Datum: the spindle's axis and the top face of the tap body, in mm. This lid closes the tap, guides the spindle and decides how the knob may move.

The body has M3 holes at x = ±13 and a chamber 16 wide and 7 deep, in which the plug, 10.5 wide, ends 0.5 below the datum. The spindle, 5.94 thick, carries a 2.5 mm cross pin out to a radius of 7.5. At off the pin touches the datum from below, 45 degrees clockwise from +x. It must stay locked until pushed 2, then turn 160 degrees anticlockwise between stops that bear 1.5 N·m. The push must end at 3.5; the spindle has a clip, 11 wide, 10.5 above the datum. A switch ring, bore 9.4, slides round the axis down to height 5.2.

A valve lever rocks on a 2.5 mm pin along x at y = 13, height 6. Its cheeks face each other at x = 6.7 and 23.25; its back, at y = 20, needs a rest at height 3. Yearly need: 400,000.

Locking notch, track, stops, guide and lever bearing all fit in one die-casting of A380, which needs only tumbling and its holes finished.

Under the 3 mm plate hangs a ring between radii of 5.55 and 7.75 mm, outside the plug and inside the chamber. It is 2 mm deep over the 160 degrees of travel, with a notch for the pin at off: a push of 2 mm frees the pin, and after that it runs under the ring. Beyond both ends the ring is 6 mm deep and forms the stops. There 1.5 N·m gives about 231 N at a radius of 6.5 mm. The round pin meets the flat stop only along a line, so it beds in until the casting bears it: at three times A380's yield strength of 160 MPa that takes about 0.5 mm², a dent of a few hundredths of a millimetre at most. The ring behind it, 2.2 mm thick and some 20 mm long, is sheared at only about 5 MPa, so the stop holds.

A boss rises to 7 mm above the datum. The clip lands on it after 3.5 mm, so a hard push doesn't wedge the plug in its taper. With the plate it guides the spindle over 7 mm in a 6 mm bore.

A wing 16.15 mm wide at the datum leaves the lever at least 0.2 mm a side; the draft makes it 0.4 mm at the pivot. Two lugs, 3.6 mm thick there, hold the pivot in a press fit, and the lever's back rests on the wing.

The part in CadQuery (millimetres):

```python
"""Tap cover."""

from math import cos, radians, sin, sqrt
import cadquery as cq

PUSH = 3.5
TRACK = 2
LOW = 160
PIN_ANGLE = -45
NOTCH_PLAY = 3
BODY_TOP = 34.5
CHAMBER_D = 16
PLUG_D = 10.5
SPINDLE_BORE = 6
PIN_D = 2.5
PIN_SLOT = 2.6
PIN_HOLE = 2.48
COVER_T = 3
COVER_DX = 13
COVER_HOLE = 3.4
SWITCH_H = 7.5
COVER_BOSS = SWITCH_H - PUSH  # the spindle's clip lands on it, so that a push doesn't wedge the plug
VALVE_X = 24
PIVOT_Y = 13
NOSE_X = 5.95
LEVER_H = 6
LEVER_BACK = 7
LEVER_PLAY = 0.2
LUG_W = 4
LUG_L = 5.4
PIVOT_Z = BODY_TOP + COVER_T + LEVER_H / 2
STRIP_T = 1.5


def turned(*profile):
    """A body of revolution about z from (radius, z) corners."""
    return cq.Workplane("XZ").polyline(profile).close().revolve(360, (0, 0, 0), (0, 1, 0))


def hanging(outline, z, depth, taper):
    """An outline extruded downward from z, narrowing by the taper."""
    return cq.Workplane("XY").placeSketch(outline).extrude(depth, taper=taper).mirror("XY").translate((0, 0, z))


LEVER_X, WING_W = (NOSE_X + VALVE_X) / 2, VALVE_X - NOSE_X - STRIP_T - 2 * LEVER_PLAY


def cover_casting():
    """At off the pin lies in the notch; pushed, it runs under the track between the two ends of the stop."""
    inner, outer = PLUG_D / 2 + 0.3, CHAMBER_D / 2 - 0.25

    # a wing with two lugs carries the valve lever, whose back rests on it
    left, right = LEVER_X - WING_W / 2, LEVER_X + WING_W / 2
    back = PIVOT_Y + LEVER_BACK + STRIP_T
    ear_x = sqrt(10**2 - 4**2)  # where the ears leave the round middle
    plate = (
        cq.Workplane("XY")
        .moveTo(ear_x, -4)
        .lineTo(right - 2, -4)
        .tangentArcPoint((right, -2), relative=False)
        .lineTo(right, back - 2)
        .tangentArcPoint((right - 2, back), relative=False)
        .lineTo(left + 2, back)
        .tangentArcPoint((left, back - 2), relative=False)
        .lineTo(left, sqrt(10**2 - left**2))
        .threePointArc((0, 10), (-ear_x, 4))
        .lineTo(-COVER_DX, 4)
        .threePointArc((-COVER_DX - 4, 0), (-COVER_DX, -4))
        .lineTo(-ear_x, -4)
        .threePointArc((0, -10), (ear_x, -4))
        .close()
        .extrude(COVER_T, taper=2)
    )
    lug = cq.Sketch().rect(LUG_W, LUG_L).vertices().fillet(0.5)
    lug_dx = (WING_W - LUG_W) / 2
    lugs = cq.Sketch().push([(LEVER_X - lug_dx, PIVOT_Y), (LEVER_X + lug_dx, PIVOT_Y)]).face(lug)

    cover = (
        plate
        .union(cq.Workplane("XY").placeSketch(lugs).extrude(COVER_T + LEVER_H, taper=2))
        .union(turned((0, COVER_T), (5.1, COVER_T), (4.5, COVER_T + 0.6), (4.3, COVER_T + COVER_BOSS), (0, COVER_T + COVER_BOSS)))
    )

    for depth, sweep_angle in ((TRACK, NOTCH_PLAY), (PUSH + PIN_D, LOW)):
        sector = cq.Sketch().circle(outer).circle(inner, mode="s")
        for angle in (PIN_ANGLE, PIN_ANGLE + sweep_angle):
            a = radians(angle)
            sector = (
                sector.push([(outer * cos(a), outer * sin(a))])
                .rect(2 * outer, PIN_SLOT, angle, mode="s")
                .reset()
            )
        fan = [(20 * cos(a), 20 * sin(a)) for a in (radians(PIN_ANGLE + k * sweep_angle / 2) for k in range(3))]
        sector = sector.polygon([(0, 0), *fan, (0, 0)], mode="s").clean()
        cover = cover.union(hanging(sector, 0, depth, 2))
    return cover


pin_hole = (
    cq.Workplane("YZ", origin=(LEVER_X, PIVOT_Y, PIVOT_Z - BODY_TOP))
    .circle(PIN_HOLE / 2)
    .extrude(WING_W / 2, both=True)
)

result = (
    cover_casting()
    .pushPoints([(0, 0)])
    .circle(SPINDLE_BORE / 2)
    .cutThruAll()
    .pushPoints([(-COVER_DX, 0), (COVER_DX, 0)])
    .circle(COVER_HOLE / 2)
    .cutThruAll()
    .cut(pin_hole)
)
```
